- Closes a hand window in a robot's hollow lower arm, and carries the clamp that holds the cable harness inside.
- Datum: the window's centre, y up the arm.
- Window: 76 x 150 mm with 36 mm corner radii, in a flat machined pad of 120 x 194 mm with 50 mm corners.
- The pad has four M5 threads at x = ±48, y = ±40. A 2 mm rubber gasket lies on it.
- The clamp's foot, 72 x 15 mm, sits behind the gasket. It is held by two M6 screws at x = ±29, y = -34, with their heads outside.
- The harness may pull with 100 N along the arm, 48 mm inside.
- Splashing water; the part must be earthed.
- One per robot, 300 robots a year.

Everything this part has to do lies in one plane, so it is cut by laser from steel sheet, tumbled and painted. The outline stays 2 mm inside the pad's edge and overlaps the window by at least 20 mm all round, which gives the gasket a broad land.

The harness sets the thickness. Its 100 N at 48 mm is 4.8 N m, and across the row of clamp holes 3 mm sheet sees about 31 MPa.

There are four Ø5.5 holes for the pad's screws and two of Ø6.6 for the clamp's. With the clamp on the lid, it can be closed round the cables outside the window and go in with the lid. Toothed washers under the M5 heads can bite through the paint to earth it.

The ends reach 55 mm past the nearest screws. Whether the gasket is pressed hard enough there has to be tested with water.

CAD program (build123d, mm):

```python
"""Service lid."""

import math
from typing import NamedTuple
from build123d import *

UP = Plane.XY


def polar(r, degrees, about=(0, 0)):
    return about[0] + r * math.cos(math.radians(degrees)), about[1] + r * math.sin(math.radians(degrees))


def grid(u, v, about=(0, 0)):
    return [(about[0] + a * u, about[1] + b * v) for a, b in ((1, 1), (-1, 1), (-1, -1), (1, -1))]


THREAD = {3: (0.5, 3.4, 6.5, 5.5, 2.5), 4: (0.7, 4.5, 8, 7, 3), 5: (0.8, 5.5, 10, 8.5, 4), 6: (1, 6.6, 11, 10, 5), 8: (1.25, 9, 15, 13, 6),
          10: (1.5, 11, 18, 16, 8), 12: (1.75, 13.5, 20, 18, 10), 16: (2, 17.5, 26, 24, 14), 20: (2.5, 22, 33, 30, 17)}
WASHER = {5: (9, 1), 6: (12, 1.5), 8: (16, 1.6), 12: (30, 6)}  # captive under a screw's head: outside, thickness; those of M5 and M6 are toothed, and bite through paint
LEAD = 0.8  # lead-in chamfer of seats and spigots


class Seat(NamedTuple):
    """A bore or a faced ring, cut from top down to floor along its frame's z. core: the hole that is there before."""
    on: Plane
    d: float
    top: float
    floor: float
    core: float = 0
    at: tuple = (0, 0)
    mouth: float | None = None  # where a fitting bore has its lead-in


class Holes(NamedTuple):
    """Holes from top down to floor. tap: length of thread; bore: a counterbore's diameter and floor; flat: without a drill's point."""
    on: Plane
    spots: list
    d: float
    top: float
    floor: float
    tap: float = 0
    bore: tuple = ()
    ream: bool = False
    through: bool = False
    flat: bool = False


class Bolts(NamedTuple):
    """A pattern of ISO 4762 screws, class 12.9: their heads bear at head, their thread begins at face."""
    size: int
    length: int
    spots: list
    head: float
    face: float

    @property
    def way(self):
        return math.copysign(1, self.head - self.face)

    @property
    def thread(self):
        return math.ceil(self.length - abs(self.head - self.face) + 1.5 * THREAD[self.size][0])

    def tapped(self, on=UP, through=None):
        if through is not None:
            return Holes(on, self.spots, self.size, self.face, through, abs(self.face - through), through=True)
        return Holes(on, self.spots, self.size, self.face, self.face - self.way * math.ceil(self.thread + 2 * THREAD[self.size][0]), self.thread)

    def clear(self, on=UP, top=None, floor=None):
        bore = () if top is None else (THREAD[self.size][2], self.head)
        return Holes(on, self.spots, THREAD[self.size][1], self.head if top is None else top, self.face if floor is None else floor, bore=bore, through=True)

    def places(self, on):
        return [on.location * Pos(u, v, self.head) * Rot(0 if self.way > 0 else 180, 0, 0) for u, v in self.spots]


GASKET_SET = 1.7
ARM_OUTSIDE = 240
ARM_LID = (116, 190)
LID_T = 3
CLAMP_AT = -34
SLIT = 0.2
SADDLE, BAR_T = (72, 15, 60), 6  # a harness clamp
WINDOW = Bolts(5, 16, grid(48, 40), ARM_OUTSIDE + GASKET_SET + LID_T + WASHER[5][1], ARM_OUTSIDE)
CLAMP = Bolts(6, 80, [(-29, 0), (29, 0)], SADDLE[2] + BAR_T, 0)  # the harness clamp's two screws; only their places in x are used here
ADD = Mode.ADD
CUT = Mode.SUBTRACT


def corners(points):
    """A polygon's runs and corner arcs. A point is (u, v) or (u, v, radius); each corner comes out as (in, middle, out) or (point,)."""
    out = []
    for before, here, after in zip(points[-1:] + points[:-1], points, points[1:] + points[:1]):
        p, r = Vector(*here[:2]), here[2] if len(here) > 2 else 0
        a, b = (Vector(*before[:2]) - p).normalized(), (Vector(*after[:2]) - p).normalized()
        half = math.radians(a.get_angle(b)) / 2
        out.append((p + a * (r / math.tan(half)), p + (a + b).normalized() * (r / math.sin(half) - r), p + b * (r / math.tan(half))) if r else (p,))
    return out


def hull(circles):
    """The same for a band drawn tight round circles (u, v, radius), listed anticlockwise."""
    normals = [math.degrees(math.atan2(b[1] - a[1], b[0] - a[0]) - math.acos((a[2] - b[2]) / math.dist(a[:2], b[:2]))) for a, b in zip(circles, circles[1:] + circles[:1])]
    turns = [(start, start + (end - start) % 360 / 2, end) for start, end in zip(normals[-1:] + normals[:-1], normals)]
    return [tuple(Vector(*polar(c[2], a, c)) for a in angles[:3 if c[2] else 1]) for c, angles in zip(circles, turns)]


def outline(bends):
    """The face inside corners() or hull()."""
    edges = []
    for here, after in zip(bends, bends[1:] + bends[:1]):
        edges += [Edge.make_three_point_arc(*here)] if len(here) == 3 else []
        edges += [Edge.make_line(here[-1], after[0])] if (here[-1] - after[0]).length > 1e-6 else []
    return Face(Wire(edges))


def shape(*points):
    return outline(corners(list(points)))


def oblong(u, v, r=0, about=(0, 0)):
    """The corners of a rectangle u by v with rounded corners."""
    return [(*p, r) for p in grid(u / 2, v / 2, about)]


def turned(profile, on=UP, at=(0, 0)):
    """The solid of a profile of (r, z) or (r, z, corner radius)."""
    return (on.location * Pos(*at)) * Solid.revolve(Plane.XZ.location * shape(*profile), 360, Axis.Z)


def prism(face, z0, z1, on=UP, mode=ADD):
    extrude(on.offset(z0).location * face, amount=z1 - z0, dir=on.z_dir, mode=mode)


def machine(*features):
    """Cuts seats and holes."""
    cutters = []
    for f in features:
        way = math.copysign(1, f.top - f.floor)
        if isinstance(f, Seat):
            r = f.d / 2
            wall = [(r, f.top)] if f.mouth is None else [(r, f.mouth - way * LEAD), (r + LEAD, f.mouth), (r + LEAD, f.top + way)]
            cutters.append(turned([(0, f.floor), (r, f.floor), *wall, (0, wall[-1][1])], f.on, f.at))
            continue
        top, floor = f.top + way * 0.5, f.floor - way * 0.5 * f.through
        if f.tap and not f.through:
            core, end = (f.d - THREAD[f.d][0]) / 2, f.top - way * f.tap
            wall = [(core, floor), (core, end), (f.d / 2, end), (f.d / 2, top)]
        elif f.bore:
            wall = [(f.d / 2, floor), (f.d / 2, f.bore[1]), (f.bore[0] / 2, f.bore[1]), (f.bore[0] / 2, top)]
        else:
            wall = [(f.d / 2, floor), (f.d / 2, top)]
        cutters += [turned([(0, floor), *wall, (0, top)], f.on, spot) for spot in f.spots]
    add(cutters, mode=CUT)


class Flat(NamedTuple):
    """A piece of sheet: its edge (a diameter, or as from corners or hull), its windows, its round holes (diameter, spots), and its slits (from, to)."""
    t: float
    edge: list
    windows: list
    holes: list
    slits: list = []

    @property
    def face(self):
        return outline(self.edge) if isinstance(self.edge, list) else Face(Wire.make_circle(self.edge / 2))


def slot(d, a, b):
    return hull([(*a, d / 2), (*b, d / 2)])


LID_HOLES = [(THREAD[5][1], WINDOW.spots), (THREAD[6][1], [(u, CLAMP_AT) for u, _ in CLAMP.spots])]
SERVICE_FLAT = Flat(LID_T, corners(oblong(*ARM_LID, 48)), [], LID_HOLES)


def flat_piece(flat, *cuts):
    with BuildPart() as piece:
        prism(flat.face, 0, flat.t)
        for window in [*flat.windows, *(slot(SLIT, (a.X, a.Y), (b.X, b.Y)) for a, b in flat.slits)]:
            prism(outline(window), 0, flat.t, mode=CUT)
        machine(*(Holes(UP, spots, d, flat.t, 0, through=True) for d, spots in flat.holes), *cuts)
    return piece.part


def on(frame, z=0.0, spin=0.0, at=(0, 0), flip=False):
    """A place on a frame's axis: z along it, turned by spin, and upside down if flipped."""
    return frame.location * Pos(*at, z) * Rot(0, 0, spin) * Rot(180 * flip, 0, 0)


result = flat_piece(SERVICE_FLAT)
```
